This part joins a quadcopter's arm to the boom that carries two motors. Origin on the boom's axis: the boom runs along y, the arm along +x, square to it. Both are carbon tubes, 25 mm outside, good to 0.1, with 1 mm walls. The arm's end stands at x = 15. Six 2.4 mm wires pass from arm to boom through a 14 mm rubber insert.

The boom has two holes facing the arm: 14 mm at y = 0, for the insert, and 3 mm at y = 24. The arm has a 4.1 mm hole in its +y side at x = 30. Dealers must be able to take the arm off with hand tools; the boom can stay for good.

Loads: 68 N of lift across the arm, and 8.8 N m of twist about x. It lives outdoors in rain. 300 a year.

The two tubes need different joints. The boom stays, so it is bonded in a 25.3 mm bore, 62 mm long, which leaves room for glue on the largest tube. A 3 mm dowel at y = 24 sets its angle.

The arm must come out, so its branch is a slit clamp bored 25.15, 38 mm deep, with a shoulder at x = 15. Two M2.5 screws in lugs close it. The slit is 2 mm wide so that it stays open even on the smallest tube. I estimate 10.6 N m of grip there against the 8.8 asked. That is thin and needs a test, so a pad on the other side takes an M4 set screw that enters the arm's hole and limits any slip.

Milled 6061 allows walls of about 1.8 mm round both bores and needs no tooling at 300 a year. It is anodised, because bare aluminium corrodes against wet carbon and would seize the arm in its bore. A 14 mm hole through the shoulder takes the wires' insert.

The part in CadQuery (millimetres):

```python
"""T-clamp."""

import cadquery as cq

TUBE_D = 25
BOND = 0.3  # epoxy gap, on the diameter, for tubes that are good to 0.1
CLEAR = {2: 2.4, 2.5: 2.9, 3: 3.4, 4: 4.5}
CLAMPED_D = 25.15
TEE_D, TEE_BRANCH, TEE_L, TEE_REACH, ARM_END = 29, 28.8, 62, 53, 15  # measured from the boom's axis
TEE_LUGS, TEE_LUG, TEE_LUG_Y, TEE_SCREW_Y = (31, 45), (9, 12), -20.5, -16.8
TEE_SAW, TEE_SAW_AT = 25, (28, -24.3)  # the slit's run-out
TEE_SLIT = 2  # stays open on the smallest tube, with both screws at 0.5 N m
KEY_AT = 30
KEY_PAD = 17
BUSH_D = 14
DOWEL = (3, 6)
TEE_DOWEL = 24
TEE_PADS = [*[(x, TEE_LUG_Y) for x in TEE_LUGS], (KEY_AT, KEY_PAD)]


def across_x(x=0):
    """Workplane with y and z as its axes."""
    return cq.Workplane("YZ", origin=(x, 0, 0))


def across_y(y=0):
    """Workplane with x and z as its axes; it looks toward -y."""
    return cq.Workplane("XZ", origin=(0, y, 0))


def tee_slit():
    """What the slitting saw sweeps."""
    x, y = TEE_SAW_AT
    start, end = x - TEE_SAW / 2, TEE_REACH + TEE_SAW
    return (
        cq.Workplane("XY", origin=((start + end) / 2, y, 0))
        .box(end - start, TEE_SAW, TEE_SLIT)
        .edges("|Z")
        .fillet(TEE_SAW / 2 - 0.01)
    )


tee = across_y().circle(TEE_D / 2).extrude(TEE_L / 2, both=True)
tee = tee.union(across_x().circle(TEE_BRANCH / 2).extrude(TEE_REACH))
for x, y in TEE_PADS:
    pad = (
        cq.Workplane("XY", origin=(x, y / 2, 0))
        .box(TEE_LUG[0], abs(y), TEE_LUG[1])
        .edges("|Z")
        .edges(">Y" if y > 0 else "<Y")
        .fillet(2)
    )
    tee = tee.union(pad)

tee = (
    tee.copyWorkplane(across_y(-TEE_L / 2))
    .hole(TUBE_D + BOND, TEE_L)
    .faces("<Y or >Y")
    .edges(cq.selectors.RadiusNthSelector(0))
    .chamfer(0.4)
)
tee = (
    tee.copyWorkplane(across_x(TEE_REACH))
    .cskHole(CLAMPED_D, CLAMPED_D + 0.8, 90, depth=TEE_REACH - ARM_END)
    .copyWorkplane(across_x(TEE_REACH))
    .hole(BUSH_D, TEE_REACH)
)
tee = tee.cut(tee_slit())
tee = (
    tee.copyWorkplane(cq.Workplane("XY", origin=(0, 0, TEE_LUG[1] / 2)))
    .pushPoints([(x, TEE_SCREW_Y) for x in TEE_LUGS])
    .hole(CLEAR[2.5], TEE_LUG[1])
)
tee = tee.copyWorkplane(across_y()).pushPoints([(KEY_AT, 0)]).hole(4, TEE_D)  # key screw
tee = tee.copyWorkplane(across_x(TEE_D / 2)).pushPoints([(TEE_DOWEL, 0)]).hole(DOWEL[0], TEE_D / 4)

result = tee
```
